Three 28 mm square motors on each robot arm need their rear encoders covered, 150 covers a year. Heights are from the motor's back: the encoder is 24 mm square, its circuit board's top lies at 8.7 mm with small components on it, and two M2 x 16 screws at (8, -8) and (-8, 8) must hold cover, board and frame together and reach 4.4 mm into the motor. A plug of 5 x 2.8 mm enters the board from the +y side, 10.2 mm up. One of the three motors sits inside a square tube 30.1 mm wide, with 16 mm of height free above its back.

At 150 a year a mould isn't worth making, so the cover is sintered from black PA12 powder. That also allows posts and a side window without any tooling.

It has the motor's own 28 mm square outline and its top lies at 13.6 mm, which leaves 1 mm a side and 2.4 mm above it in the tube. Walls and roof are 1.2 mm, and the encoder has 0.8 mm of air all round.

Two posts reach down from the roof to the board, so that the cover's screws clamp the board and its frame as well. The rim stops 0.6 mm short of the motor's back. A rim that reached the back would land at the same time as the posts, and as sintering and the milled frame's height are each good to about 0.2 mm and the board's thickness to 0.1, it could land first and leave the board up to 0.5 mm loose. With the gap the posts always land first, and a slot of 0.1 to 1.1 mm stays open under the rim. The posts widen from 5.5 mm at the board to 7.2 at the roof, where they carry the counterbores. The screw heads seat at 11.6 mm, which puts the screws' tips 4.4 mm into the motor and the heads level with the top.

A window of 5.8 x 3.4 mm lets the plug in with 0.3 to 0.4 mm to spare on each side. A shallow recess in the roof takes a label.

The model, in CadQuery:

```python
"""Small encoder cover."""

import cadquery as cq

CLEARANCE = {2: 2.2, 2.5: 2.9, 3: 3.4, 4: 4.5, 5: 5.5, 6: 6.6}
COUNTERBORE = {2: 4.3, 2.5: 4.8, 3: 6, 4: 8, 5: 9.5}
CORNER, COVER, COVER_H = 3, 28, 13.6
POSTS = [(8, -8), (-8, 8)]
POST_D = 5.5
BOARD_Z, BOARD_T = 7.7, 1.0
COVER_WALL = 1.2
RIM_GAP = 0.6  # between the rim and the motor's back, so that the posts always land first
ENCODER_LEAD_Z = 10.2
PLUG_WINDOW = (5.8, 3.4)  # for the board's plug, JST SH with 4 poles, 5 x 2.8
SMALL_COVER_SCREW_Z = 11.6


def make_small_cover():
    cover = (
        cq.Workplane("XY", origin=(0, 0, RIM_GAP))
        .box(COVER, COVER, COVER_H - RIM_GAP, centered=(True, True, False))
        .edges("|Z").fillet(CORNER + 1)
        .faces(">Z").edges().fillet(1)
    )
    cavity = (
        cq.Workplane("XY")
        .box(COVER - 2 * COVER_WALL, COVER - 2 * COVER_WALL, COVER_H - COVER_WALL, centered=(True, True, False))
        .edges("|Z").fillet(CORNER + 1 - COVER_WALL)
    )
    cover = cover.cut(cavity)
    for x, y in POSTS:
        post = cq.Solid.makeCone(
            POST_D / 2, POST_D / 2 + 1, COVER_H - BOARD_Z - BOARD_T - 0.5, pnt=cq.Vector(x, y, BOARD_Z + BOARD_T)
        )
        cover = cover.union(cq.Workplane(obj=post))
    cover = (
        cover.faces(">Z").workplane(origin=(0, 0, COVER_H))
        .pushPoints(POSTS)
        .cboreHole(CLEARANCE[2] + 0.2, COUNTERBORE[2] + 0.2, COVER_H - SMALL_COVER_SCREW_Z)
    )
    # recess for the label
    label = cq.Workplane("XY", origin=(0, 0, COVER_H - 0.3)).box(10, 20, 0.3, centered=(True, True, False))
    window = cq.Workplane("XY", origin=(0, COVER / 2, ENCODER_LEAD_Z)).box(
        PLUG_WINDOW[0], 4 * COVER_WALL, PLUG_WINDOW[1]
    )
    return cover.cut(label).cut(window)


result = make_small_cover()
```
